Fore-and-aft wall in a survey drone's centre body, between payload and battery bays. Its mid-plane is 106 mm off the centre line. Datum: y forward, z up from the chord plane; mm.

- At y −164/−300/−480 the skins' inner faces lie 76/87/75 above and 37/43/45 below. Nose at −42; a bonding tape needs 11 behind it.
- Lining under the upper skin, 6.3 deep, y −435 to −164.
- 4 mm bulkheads at y −152 and −439 drop in from above. 6 mm web at −484, mortised z −18 to 22.
- Wing tube Ø34 at (−464, 8).
- Battery tray, z 44 to 48: 30 mm tenons at y −290, −380.
- Launch hook: M4 at y −350/−270, z −22/18; the parachute pulls it with 1,200 N at (−284, −53), aft and 27° down.
- Battery leads cross at y −291 to −305, z 0; looms at y −235 to −195, z −12 to 14.
- 200 a year.

The hook sets the thickness. The parachute's 1,200 N acts 57 mm from the middle of the bolts, so the worst bolt carries about 650 N. In 4 mm plywood that is 650 / (4 × 4) = 41 MPa of bearing, which a pull test must confirm.

A flat plate cut by laser carries every joint in its outline. Slots 4.2 mm wide, open upward from z = 12, take the two bulkheads, and the wall stays whole below them. A 40 mm high tab goes right through the 6 mm web. The tube gets a 34.2 mm hole.

Under the lining the top edge lies 6.45 mm inside the skin, which leaves room for glue. The nose end stops 11 mm short for the tape.

Of three windows, the small one of 28 × 16 mm passes the battery leads and the front one of 80 × 42 mm the looms. The aft one only saves weight. None of them reaches a hook bolt.

The model, in FreeCAD:

```python
"""Bay wall."""

import math

import FreeCAD as App
import Part
from FreeCAD import Vector

STATIONS = [
    (0, -32, -899, 87, 42, 20),
    (235, -68, -879, 85, 40, 19),
    (470, -118, -812, 78, 35, 16),
    (720, -187, -711, 54, 25, 12),
    (860, -228, -671, 42, 20, 9),
    (1000, -272, -653, 33, 16, 6),
    (1180, -328, -669, 27, 13.5, 3),
    (1360, -387, -706, 24, 12.5, 0),
    (1800, -540, -806, 18, 10.5, 0),
    (2250, -700, -909, 12, 8.5, 0),
]
UP, DOWN = 1, -1
TRAILING_LAND, TRAILING_SLOPE, TRAILING_RUN = 1, 0.45, 3
TAPE_BACK = 10
BOND = 0.15
FIT = 0.1
TUBE_Y = -464
TUBE_Z = 8
TUBE_D = 34
PLY = 4
THICK = 6
WALL_X = 106
FRONT_Y, FRONT_WEB_Y, REAR_WEB_Y = -152, -439, -484
WEB_AFT = REAR_WEB_Y - THICK / 2
WALL_TAB_Z, LAP_Z = (-18, 22), 12
TRAY_Z = 44
TENON = 30
TRAY_TENONS = (-290, -380)
CORE_T = 6
CLOTH_T = 0.15
CORE = (FRONT_WEB_Y + PLY, FRONT_Y - 12)  # y from, y to
CORE_DEEP = BOND + CORE_T + CLOTH_T
HOOK_PITCH = (80, 40)
HOOK_Y = -310
HOOK_Z = -2


def faired(column):
    """A natural cubic spline through one column of the stations, alike on both sides."""
    rows = [(-r[0], r[column]) for r in STATIONS[:0:-1]] + [(r[0], r[column]) for r in STATIONS]
    xs, ys = zip(*rows)
    steps = [b - a for a, b in zip(xs, xs[1:])]
    bends = [0.0] * len(xs)
    for _ in range(60):
        for i in range(1, len(xs) - 1):
            turn = (ys[i + 1] - ys[i]) / steps[i] - (ys[i] - ys[i - 1]) / steps[i - 1]
            bends[i] = (6 * turn - steps[i - 1] * bends[i - 1] - steps[i] * bends[i + 1]) / (2 * (steps[i - 1] + steps[i]))

    def value(x):
        i = min(max(sum(station <= x for station in xs) - 1, 0), len(steps) - 1)
        b = (x - xs[i]) / steps[i]
        a = 1 - b
        return a * ys[i] + b * ys[i + 1] + ((a ** 3 - a) * bends[i] + (b ** 3 - b) * bends[i + 1]) * steps[i] ** 2 / 6
    return value


FAIRED = {column: faired(column) for column in range(1, 6)}


def leading(x):
    return FAIRED[1](x)


def trailing(x):
    return FAIRED[2](x)


def aerofoil(x, u, side, out=0.0):
    """y and z at the share u * u of the chord (NACA four-digit thickness), lying "out" outside the skin's inner face."""
    high, chord, a = FAIRED[3 if side == UP else 4](x), leading(x) - trailing(x), u
    z = high * (2.969 * a - 1.26 * a ** 2 - 3.516 * a ** 4 + 2.843 * a ** 6 - 1.036 * a ** 8) + TRAILING_LAND * a * a
    rise = high * (2.969 - 2.52 * a - 14.064 * a ** 3 + 17.058 * a ** 5 - 8.288 * a ** 7) + 2 * TRAILING_LAND * a
    swell = FAIRED[5](x) / (0.8 ** 4 * 0.2) * (side == DOWN)
    z, rise = z + swell * (a ** 8 - a ** 10), rise + swell * (8 * a ** 7 - 10 * a ** 9)
    past = math.exp(chord * (a * a - 1) / TRAILING_RUN)
    z, rise = z - TRAILING_SLOPE * TRAILING_RUN * math.log(1 + past), rise - TRAILING_SLOPE * 2 * a * chord * past / (1 + past)
    run = math.hypot(rise, 2 * a * chord)
    return leading(x) - chord * a * a + out * rise / run, side * (z + out * 2 * a * chord / run)


def skin_z(x, y, side, out=0.0):
    low, high = 0.0, 1.0
    for _ in range(30):
        u = (low + high) / 2
        low, high = (u, high) if aerofoil(x, u, side, out)[0] > y else (low, u)
    return aerofoil(x, u, side, out)[1]


def grid(across, along):
    return [(x * across / 2, y * along / 2) for x in (-1, 1) for y in (-1, 1)]


HOOK_BOLTS = [(HOOK_Y + y, HOOK_Z + z) for y, z in grid(*HOOK_PITCH)]


def reach(x, s, side, out=-BOND):
    """How far a plate can rise or sink at s before either of its faces meets the skin."""
    return side * min(side * skin_z(x + way * PLY / 2, s, side, out) for way in (1, -1))


def stations(s0, s1, nose=False):
    return [s1 - (s1 - s0) * (k / 28) ** (2 if nose else 1) for k in range(29)]


def between(upper, lower):
    """A flat piece between two curves, about its middle plane."""
    upper, lower = ([Vector(s, z, -PLY / 2) for s, z in points] for points in (upper, lower))
    top, bottom = Part.BSplineCurve(), Part.BSplineCurve()
    top.interpolate(upper)
    bottom.interpolate(lower)
    wire = Part.Wire([
        top.toShape(),
        Part.makeLine(upper[-1], lower[-1]),
        bottom.toShape(),
        Part.makeLine(lower[0], upper[0]),
    ])
    return Part.Face(wire).extrude(Vector(0, 0, PLY))


def rib_outline(x, aft, short):
    """A plate that stands between the skins."""
    ys = stations(aft, leading(x + PLY / 2) - BOND - short, True)
    return between(*([(s, reach(x, s, side)) for s in ys] for side in (UP, DOWN)))


def under_core(x):
    """What a wall gives up where the back's core lies on it."""
    s0, s1 = CORE[0] - PLY, CORE[1] + 1
    return between([(s1, 150), (s0, 150)], [(s, reach(x, s, UP, -CORE_DEEP - BOND)) for s in stations(s0, s1)])


def patch(s0, s1, z0, z1, radius=0):
    box = Part.makeBox(s1 - s0, z1 - z0, PLY, Vector(s0, z0, -PLY / 2))
    if radius:
        corners = [e for e in box.Edges if abs(e.CenterOfMass.z) < 1e-6]
        box = box.makeFillet(radius, corners)
    return box


def slot(s, thickness, z0, z1):
    return patch(s - thickness / 2 - FIT, s + thickness / 2 + FIT, z0, z1)


def mortises(places, z):
    """For the tenons of a shelf whose underside lies at z."""
    return [slot(s, TENON, z - BOND, z + PLY + BOND) for s in places]


def hole(y, z, diameter):
    return Part.makeCylinder(diameter / 2, PLY + 2, Vector(y, z, -PLY / 2 - 1))


front = REAR_WEB_Y + THICK / 2

result = rib_outline(WALL_X, front, TAPE_BACK + 1)
result = result.fuse(patch(WEB_AFT, front + 1, *WALL_TAB_Z)).removeSplitter()

cuts = [
    *(slot(y, PLY, LAP_Z, 150) for y in (FRONT_Y, FRONT_WEB_Y)),
    *mortises(TRAY_TENONS, TRAY_Z),
    patch(-425, -365, -22, 26, 10),
    patch(-312, -284, -8, 8, 6),
    patch(-255, -175, -18, 24, 12),
    under_core(WALL_X),
    hole(TUBE_Y, TUBE_Z, TUBE_D + 2 * FIT),
    *(hole(y, z, 4.5) for y, z in HOOK_BOLTS),
]
for cut in cuts:
    result = result.cut(cut)

Part.show(result)
```
